Each of 200,000 sensors a year needs its type and wiring marked where a fitter can read them after years of coolant and wiping. The only free place is a nickel-plated neck of 10.6 mm diameter; from the barrel's front end it runs from 30 mm, just behind a thread, to light windows that begin at 37.4 mm and must stay uncovered. M12x1 nuts with a 10.9 mm inner diameter must still pass over the marking.

The nuts leave 0.15 mm a side above the neck. Polyester film 0.1 mm thick brings the diameter to 10.8 mm and stays just clear of them; it also stands up to coolant better than paper.

The strip is 5.5 mm wide in a space of 7.4 mm, which leaves 1.9 mm in all for placing it by hand without touching the windows.

It wraps 350° round the neck, about 32.7 mm of length. The ends stop 0.9 mm apart: an overlap would double the thickness to 0.2 mm and catch a nut. The outline is a plain rectangle, cut from self-adhesive roll on a steel-rule die.

CAD program (OpenSCAD, mm):

```openscad
// Label.

$fn = 180;

NECK_D = 10.6;
LABEL_W = 5.5;
LABEL_T = 0.1;
LABEL_WRAP = 350;
LABEL_START = -80;

module label() {
    rotate([0, 0, LABEL_START])
        rotate_extrude(angle = LABEL_WRAP)
            translate([NECK_D / 2, 0])
                square([LABEL_T, LABEL_W]);
}

label();
```
